A patrol robot speaks through a round grille in its side. This part holds the horn speaker behind it.

- Datum: the grille's centre, with x forward and z up, seen in the plane of the frame's outer face.
- The speaker weighs 220 g. Its back flange is 24 mm wide, 116 mm tall and 4 mm thick, with clearance holes for M4 at z ±50. It must sit centred on the datum.
- The lead leaves from the middle of the flange's back.
- Support: one upright aluminium tube, 20 mm square, from x 33 to 53, its outer face in the datum plane.
- A cross beam lies on top of that tube from z 55 upward and stands 5 mm proud of the face.
- Driving over gravel shakes it. Yearly need: 120.

There is support on one side only, so a flat plate reaches from the tube to the speaker and is welded to the tube. It is laser cut from 5052-H32.

I take 4 mm because the speaker's screws thread straight into the plate: M4 gets almost six turns, and no nuts are needed behind. The plate is 120 mm tall, which backs both ends of the 116 mm flange, and starts at x -16 to cover its 12 mm half width.

Towards the tube it ends at x 50. It overlaps the tube by 17 mm and leaves 3 mm of the tube's face for a weld bead. The beam above stands proud, so the corner on that side is cut away: the edge stops at z 48, 7 mm below the beam.

An upright slot of 76 × 20 mm passes the lead. It leaves 10 mm of metal to each thread.

CAD program (FreeCAD, mm):

```python
"""Speaker plate. The origin is the grille's centre in the tube's outer face; x points forward, y up (the brief's z) and z outward to the speaker."""

import FreeCAD as App
import Part
from FreeCAD import Vector

SPEAKER_PLATE_T, SPEAKER_EARS = 4, [(0, -50), (0, 50)]


def bore(d, z0, z1, at):
    return [Part.makeCylinder(d / 2, z1 - z0, Vector(x, y, z0)) for x, y in at]


def outline(points, radius, thickness):
    """A plate with a polygon outline and rounded corners."""
    wire = Part.makePolygon([Vector(x, y, 0) for x, y in points + points[:1]])
    plate = Part.Face(wire).extrude(Vector(0, 0, thickness))
    corners = [e for e in plate.Edges if e.BoundBox.ZLength > thickness / 2]
    return plate.makeFillet(radius, corners)


def slot(length, width, z0, z1):
    """A slot along y with round ends, centred on the origin."""
    r, y = width / 2, (length - width) / 2
    a, b = Vector(r, -y, z0), Vector(r, y, z0)
    c, d = Vector(-r, y, z0), Vector(-r, -y, z0)
    wire = Part.Wire([
        Part.LineSegment(a, b).toShape(),
        Part.Arc(b, Vector(0, length / 2, z0), c).toShape(),
        Part.LineSegment(c, d).toShape(),
        Part.Arc(d, Vector(0, -length / 2, z0), a).toShape(),
    ])
    return Part.Face(wire).extrude(Vector(0, 0, z1 - z0))


p = outline([(-16, -60), (50, -60), (50, 48), (22, 48), (12, 60), (-16, 60)], 4, SPEAKER_PLATE_T)
for hole in bore(4, 0, SPEAKER_PLATE_T, SPEAKER_EARS):
    p = p.cut(hole)
p = p.cut(slot(76, 20, 0, SPEAKER_PLATE_T))

result = p
Part.show(result)
```
